A tracked robot climbs stairs. Between two wheels a stair edge can push the rubber track inward; this part backs it there.

Heights count from the floor, depths outward from the hull's side, lengths from midway between the wheels.
- Tyres: 250 mm diameter, axles 276.2 mm apart, 145 mm high.
- The track's inner face runs 22 mm high. It should touch only when pushed in.
- Steel track guides pass at depths of 20 and 111 mm, up to 68 mm high.
- Mounting face: at 37 mm depth, 42 mm wide, 32 to 92 mm high, with M6 threads at (0, 82) and (±11, 42), as length and height.
- Load: 600 N from one stair edge, across the sole.
- The rubber slides on it, wet and gritty.
- 240 a year.

The space between two tyres is a wedge, so the skid is one: about 108 mm long near the sole with its corners rounded, narrowing toward the top, and 3 to 5 mm above the track. It reaches from 37 to 105 mm in depth, between the guides.

A skid 7 mm longer would still go between the tyres, but its sloping flanks would stand 126.5 mm from the axle at the nearest, which leaves 1.5 mm. An inflated tyre can run out and grow by more than that, and would rub. Each flank therefore stands 3 mm further in, for a gap of 4.5 mm.

Rubber has to slide on it, which suits HDPE. At 240 a year a simple mould pays. The skid is a cup with 4 mm walls, open outward, with 1.5° of draft and all its holes along the draw, so the mould needs no slides. It parts at the rim and fills through an edge gate there.

An unsupported sole would span about 100 mm and bend with some 41 MPa, well above what HDPE bears. Two upright ribs, 48 mm apart, cut that to about 18 MPa. A cross rib ties their tops.

HDPE creeps under screw heads. The holes are therefore 8.2 mm, for metal sleeves as long as the wall is thick, and the screws clamp on those.

The part in build123d (millimetres):

```python
"""Track skid."""

from functools import cache
from build123d import *

X, Y, Z = Vector(1, 0, 0), Vector(0, 1, 0), Vector(0, 0, 1)
CUT = Mode.SUBTRACT
SKID_FLOOR, SKID_RIM, SKID_WALL, SKID_DRAFT, SKID_RIB_X, SKID_RIB_Z = 41, 105, 4, 1.5, 24, 56
SKID_SCREWS = [(0, 82), (-11, 42), (11, 42)]


def on_z(spots, z):
    return [(x, y, z) for x, y in spots]


def at(origin=(0, 0, 0), z=Z, x=None):
    """A place whose own z, and x if given, point the ways named."""
    return Plane(origin, x_dir=x or (Y if abs(Vector(z).X) > 0.99 else X if abs(Vector(z).X) < 1e-9 else None), z_dir=z).location


def outline(corners, mode=Mode.ADD):
    """Adds a polygon to the open sketch; a third number rounds that corner."""
    flat = [c[:2] for c in corners]
    if sum(a[0] * b[1] - a[1] * b[0] for a, b in zip(flat, flat[1:] + flat[:1])) < 0:
        flat.reverse()
    with BuildSketch(mode=Mode.PRIVATE) as shape:
        Polygon(*flat, align=None)
        for x, y, r in (c for c in corners if len(c) == 3):
            fillet(shape.vertices().sort_by_distance((x, y, 0))[0], r)
    add(shape.sketch, mode=mode)


def symmetric(half):
    """The corners of an outline that is mirrored about its upright axis."""
    return half + [(-c[0], *c[1:]) for c in reversed(half)]


def spun(profile, place=Location(), mode=Mode.ADD):
    """Revolves a profile of (radius, height) corners about the z axis of place."""
    with BuildPart(mode=Mode.PRIVATE) as solid:
        with BuildSketch(Plane.XZ):
            outline(profile)
        revolve(axis=Axis.Z)
    with Locations(place):
        add(solid.part, mode=mode)


def drill(spots, way, d, depth, sink=0, point=False):
    """Holes from spots along way; sink is the diameter of a 90 degree countersink."""
    mouth = [(sink / 2, 0), (d / 2, (sink - d) / 2)] if sink else [(d / 2, 0)]
    spun([(0, 0), *mouth, (d / 2, depth), (0, depth + 0.3 * d * point)], [at(p, way) for p in spots], CUT)


def skid_cup(inset, floor):
    with BuildPart(mode=Mode.PRIVATE) as cup:
        with BuildSketch(Plane.XY.offset(SKID_RIM)):
            outline(symmetric([(60.5, 25, 8), (13.5, 101, 10)]))  # the flanks clear the tyres by 4.5
            if inset:
                offset(amount=-inset)
        extrude(amount=SKID_RIM - floor, dir=-Z, taper=SKID_DRAFT)
        fillet(cup.edges().group_by(Axis.Z)[0], 1.5)
    return cup.part


@cache
def skid_hollow():
    """The room in the cup, parted by the ribs that carry its sole."""
    rib = symmetric([(2.1, SKID_FLOOR), (0.9, SKID_RIM)])
    with BuildPart() as hollow:
        add(skid_cup(SKID_WALL, SKID_FLOOR))
        with BuildSketch(Plane.XZ):
            with GridLocations(2 * SKID_RIB_X, 0, 2, 1):
                outline(rib)
        extrude(amount=-SKID_RIB_Z, mode=CUT)
        with BuildSketch(Plane.YZ):
            with Locations((SKID_RIB_Z, 0)):
                outline(rib)
        extrude(amount=SKID_RIM, both=True, mode=CUT)
    return hollow.part


@cache
def make_track_skid():
    """A moulded cup that backs the track between two wheels; z runs outward from the hull's side."""
    with BuildPart() as skid:
        add(skid_cup(0, SKID_FLOOR - SKID_WALL))
        add(skid_hollow(), mode=CUT)
        drill(on_z(SKID_SCREWS, SKID_FLOOR), -Z, 8.2, SKID_WALL)
    return skid.part


result = make_track_skid()
```
